This part closes a small greased gearbox from above. Datum: output shaft axis, z = 0 on the split, x forward.

The 3 mm output shaft passes through and needs a bearing. Two fixed 2 mm pins, at (6.75, 11.69) and (6.75, 25.19), end at z 3.85 and need holding. All gears end at z 1.6. The lower shell's gear room reaches 11.8 mm round these three axes. It has 2.1 mm locating holes at (0.5, −15.5) and (19.5, 33.5), and 1.6 mm screw pilots at (8, −13.6), (22.5, 18.4) and (−26, 39.2).

A motor lies in the split: axis y 25.19, can x −32.25 to −7.25, 20.1 wide, 15.1 high, nose Ø6.15, tail Ø10 with tags at ±7.

Above the first pin turns an idler gear, bore 4.34, z 5.8 to 13.25. Its belt pulls 3 N at z 11.05 and crosses the motor, underside at 10.3. Yearly: 200,000.

One ABS moulding can close the case, hold the shafts' upper ends and carry the idler, so these upper centres come from one tool.

The roof is 1.6 mm thick over a 4 mm room. It rises to a hump over the motor that ends at z 9.15, 1.15 mm under the belt. Half-round ways in the end walls clear the motor's nose, tail and tags.

The output shaft runs in a 3.12 mm bore, 3.85 mm long. Bosses with 2.05 mm bores take the pins and stop 0.2 mm above the gears, which sets their end play.

The idler runs on a 4.2 mm post that ends at z 13.45, 0.2 above the gear. A 1.7 mm pilot in it takes a washer-head screw. The belt bends the post with 3 N x 5.25 mm, about 2 MPa.

Two 2 mm pegs find the lower shell before three screws pull the lugs down.

The part in CadQuery (millimetres):

```python
"""Gearbox lid. The upper shell, with a hump over the motor, a post for the idler gear and two pegs that find the base"""

from math import copysign, cos, radians, sin, tan
import cadquery as cq

WALL = 1.6
DRAFT, RIB_DRAFT, LEAD_IN = 1.0, 0.6, 0.3
SHAFT_D = 2.0
STOUT_BORE = 3.12
PIN_BORE = 2.05
SMALL_PILOT = 1.6
SMALL_CLEAR = 2.3
MODULE = 0.5
PINION_TEETH = 12
WHEEL_TEETH = 42
CENTRES = MODULE * (PINION_TEETH + WHEEL_TEETH) / 2
GEARBOX_FOOT_Z = 30.0
MOTOR_FLATS = 15.1
MOTOR_D = 20.1
MOTOR_L = 25.0
MOTOR_NOSE = (6.15, 1.7)
MOTOR_TAIL = (10.0, 2.3)
CASE_DEPTH = MOTOR_FLATS / 2 + WALL
GEARBOX_Z, CASE_CEILING, CASE_ROOM = GEARBOX_FOOT_Z + CASE_DEPTH, 4.0, 11.8
IDLER_ANGLE = 60.0
IDLER = (CENTRES * cos(radians(IDLER_ANGLE)), CENTRES * sin(radians(IDLER_ANGLE)))
CROWN_PIN = (IDLER[0], IDLER[1] + CENTRES)
MOTOR_FACE = (CROWN_PIN[0] - 14, CROWN_PIN[1])
GEAR_HIGH = 1.6
END_PLAY = 0.2
GEAR_HUB = 4.7
GEAR_PINS, GEAR_PIN_Z, GEAR_PIN_L = [CROWN_PIN, IDLER], 1 - CASE_DEPTH, 12.0
CASE_SCREWS = [((8, -13.6), 120), ((22.5, 18.4), 180), ((-26, 39.2), 270)]  # place, way to the wall
CASE_PEGS = [((0.5, -15.5), 92), ((19.5, 33.5), 213)]
CORING = (-4.4, 34.0)
IDLER_POST = 4.2
BELT_Z = 50.2
PULLEY_W = 4.4
PULLEY_TOP = BELT_Z + PULLEY_W / 2


def lean(height, draft=DRAFT):
    """How far a drafted wall moves in over that height."""
    return height * tan(radians(draft))


def peg(d, z0, z1, at=(0, 0), draft=0.0):
    """A round post or hole, d across at z0, that narrows by its draft toward z1."""
    return cq.Workplane("XY", origin=(*at, z0)).circle(d / 2).extrude(z1 - z0, taper=draft)


def turned(corners, at=(0, 0)):
    """A section of (radius, z) corners revolved about z."""
    return cq.Workplane("XZ").polyline(corners).close().revolve(360, (0, 0), (0, 1)).translate((*at, 0))


def bore(d, z0, z1, at=(0, 0), draft=0.0, lead=LEAD_IN):
    """A hole from its mouth at z0, which has a lead-in, to z1."""
    r, throat = d / 2, z0 + copysign(lead, z1 - z0)
    return turned([(0, z0), (r + lead, z0), (r - lean(lead, draft), throat), (r - lean(abs(z1 - z0), draft), z1), (0, z1)], at)


def spigot(d, z0, z1, at=(0, 0), draft=0.0, lead=LEAD_IN):
    """A round post, d across at z0, with a lead-in at its tip z1."""
    r = d / 2 - lean(abs(z1 - z0) - lead, draft)
    return turned([(0, z0), (d / 2, z0), (r, z1 - copysign(lead, z1 - z0)), (r - lead, z1), (0, z1)], at)


def motor_bay(grow=0.0, z=0.0):
    corner = 0.4
    return (
        cq.Workplane("XY", origin=(0, 0, z))
        .moveTo(MOTOR_FACE[0] - MOTOR_L / 2, MOTOR_FACE[1])
        .rect(MOTOR_L + 0.5 - 2 * corner, MOTOR_D + 0.2 - 2 * corner)
        .offset2D(corner + grow)
    )


def gear_room(grow=0.0):
    room = cq.Workplane("XY").polyline([(0, 0), IDLER, CROWN_PIN]).close().offset2D(CASE_ROOM + grow)
    plan = cq.Sketch().face(room.val()).face(motor_bay(WALL).val(), mode="a" if grow else "s")
    if grow:
        plan = plan.push([MOTOR_FACE]).rect(CENTRES, MOTOR_D + 0.2 + 2 * WALL).reset()
    return plan.clean()


top, post_top = CASE_CEILING + WALL, PULLEY_TOP + END_PLAY - GEARBOX_Z

lid = cq.Workplane("XY").placeSketch(gear_room(WALL)).extrude(top, taper=DRAFT)
lid = lid.union(motor_bay(WALL - lean(top), top).extrude(CASE_DEPTH - top, taper=DRAFT))
for at, way in CASE_SCREWS + CASE_PEGS:
    lug = (
        cq.Workplane("XY", origin=(*at, 0))
        .transformed(rotate=(0, 0, way))
        .center(1.2, 0)
        .slot2D(7.2, 4.8)
        .extrude(WALL)
    )
    lid = lid.union(lug)
for at, _ in CASE_PEGS:
    lid = lid.union(spigot(SHAFT_D, 0, -3.5, at, RIB_DRAFT))
lid = lid.cut(cq.Workplane("XY").placeSketch(gear_room()).extrude(CASE_CEILING, taper=DRAFT))
lid = lid.cut(motor_bay().extrude(MOTOR_FLATS / 2, taper=DRAFT))

# The motor's nose and its tail with the tags lie in the case's split.
nose = cq.Workplane("YZ", origin=(*MOTOR_FACE, 0)).circle(MOTOR_NOSE[0] / 2 + 0.1).extrude(3.2)
tail = cq.Workplane("YZ", origin=(MOTOR_FACE[0] - MOTOR_L, MOTOR_FACE[1], 0))
lid = (
    lid.cut(nose)
    .cut(tail.circle(MOTOR_TAIL[0] / 2 + 0.1).extrude(-2.2))
    .cut(cq.Workplane(tail.plane).slot2D(17, 4).extrude(-2.2))
)

lid = lid.union(peg(5, CASE_CEILING, GEAR_HIGH + 0.15))
lid = lid.cut(bore(STOUT_BORE, GEAR_HIGH + 0.15, top))
for at in GEAR_PINS:
    lid = lid.union(peg(GEAR_HUB, CASE_CEILING, GEAR_HIGH + END_PLAY, at))
    lid = lid.cut(bore(PIN_BORE, GEAR_HIGH + END_PLAY, GEAR_PIN_Z + GEAR_PIN_L + 0.4, at))
lid = (
    lid.union(peg(6.4, top, top + END_PLAY, IDLER))
    .union(spigot(IDLER_POST, top + END_PLAY, post_top, IDLER, RIB_DRAFT))
    .cut(bore(SMALL_PILOT + 0.1, post_top, top + 0.4, IDLER, RIB_DRAFT, 0.15))
)
lid = lid.cut(peg(2.2, 0, CASE_CEILING, CORING, RIB_DRAFT))
for at, _ in CASE_SCREWS:
    lid = lid.cut(peg(SMALL_CLEAR, 0, WALL, at))

result = lid
```
